The battery of our cleaning robot weighs 42 kg and slides in from behind onto a flat steel chassis plate. It needs a tray that guides it and keeps it from shifting sideways.

Datum is the middle of the battery, on the plate. The battery is 250 wide and 340 long, and at the foot of each end a ledge, 20 high, stands out 12 more for the hooks. Four M5 threads in the plate lie 80 to each side and 196 ahead and behind. Separate hooks, 30 wide, sit on the tray at these four places, share the screws, and hold the battery down and lengthwise. The plate has an opening, 170 wide and 100 long with corners of 30, centred 95 behind the middle; keep it open.

The machine may stand across a ramp of 1 in 10, which pushes the battery sideways with 41 N. The bay can get damp. We make 300 machines a year, with one tray each.

Hooks already hold the battery down and lengthwise, so the tray only has to guide it and stop it sideways. One piece of 2 mm S235 does both, laser-cut and bent twice, then zinc plated against the damp.

Two lips, 25 high and 260 long, stand 254 apart inside. That leaves 2 mm at each side of the battery, enough to slide 42 kg in by hand. The 41 N of the ramp, at the top of one lip, bends its root with 1 N·m, or 6 MPa.

Ahead of the lips and behind them the base runs on, 200 wide. It is 412 long in all, so it reaches 10 past the screws and lies under all four hooks. The battery's ends stay open, and it can enter from behind. Four 5.5 holes match the threads at 160 by 392, and a window of 170 by 100 repeats the plate's opening.

The model, in OpenSCAD:

```openscad
// Battery tray.
// Its two lips guide the battery in from behind.

$fn = 96;
eps = 0.01;

CLEAR_M5 = 5.5;  // ISO 273 medium
BATTERY = [250, 340, 290];
BATTERY_LEDGE = [12, 20];
TRAY_T = 2;
TRAY_LIP = 25;
BATTERY_STRAP_X = 80;
TRAY_WINDOW = [170, 100, 30, 0, -95];  // width, height, corner radius, x, y
BATTERY_SCREW_PITCH = BATTERY[1] + 2 * BATTERY_LEDGE[0] + 28;

x = BATTERY[0] / 2 + 2 * TRAY_T;
y = BATTERY[1] / 2 - 40;
ear = BATTERY_SCREW_PITCH / 2 + 10;

module oblong(w, h, r, x = 0, y = 0) {
    translate([x, y])
        offset(r = r)
            square([w - 2 * r, h - 2 * r], center = true);
}

// A block from z0 to z1 with its two lower corners rounded.
module trough(w, z0, z1, r) {
    hull() {
        for (i = [-1, 1])
            translate([i * (w / 2 - r), z0 + r])
                circle(r);
        translate([-w / 2, z1 - 1])
            square([w, 1]);
    }
}

// The section of the bent sheet; the inside radius is one thickness.
module strip() {
    difference() {
        trough(2 * x, 0, TRAY_LIP, 2 * TRAY_T);
        trough(2 * (x - TRAY_T), TRAY_T, TRAY_LIP + 1, TRAY_T);
    }
}

module battery_tray() {
    difference() {
        union() {
            linear_extrude(TRAY_T)
                oblong(2 * BATTERY_STRAP_X + 40, 2 * ear, 5);
            rotate([90, 0, 0])
                linear_extrude(2 * y, center = true)
                    strip();
        }
        for (i = [-1, 1], j = [-1, 1])
            translate([i * BATTERY_STRAP_X, j * BATTERY_SCREW_PITCH / 2, -eps])
                cylinder(d = CLEAR_M5, h = TRAY_T + 2 * eps);
        translate([0, 0, -eps])
            linear_extrude(TRAY_T + 2 * eps)
                oblong(TRAY_WINDOW[0], TRAY_WINDOW[1], TRAY_WINDOW[2], TRAY_WINDOW[3], TRAY_WINDOW[4]);
    }
}

battery_tray();
```
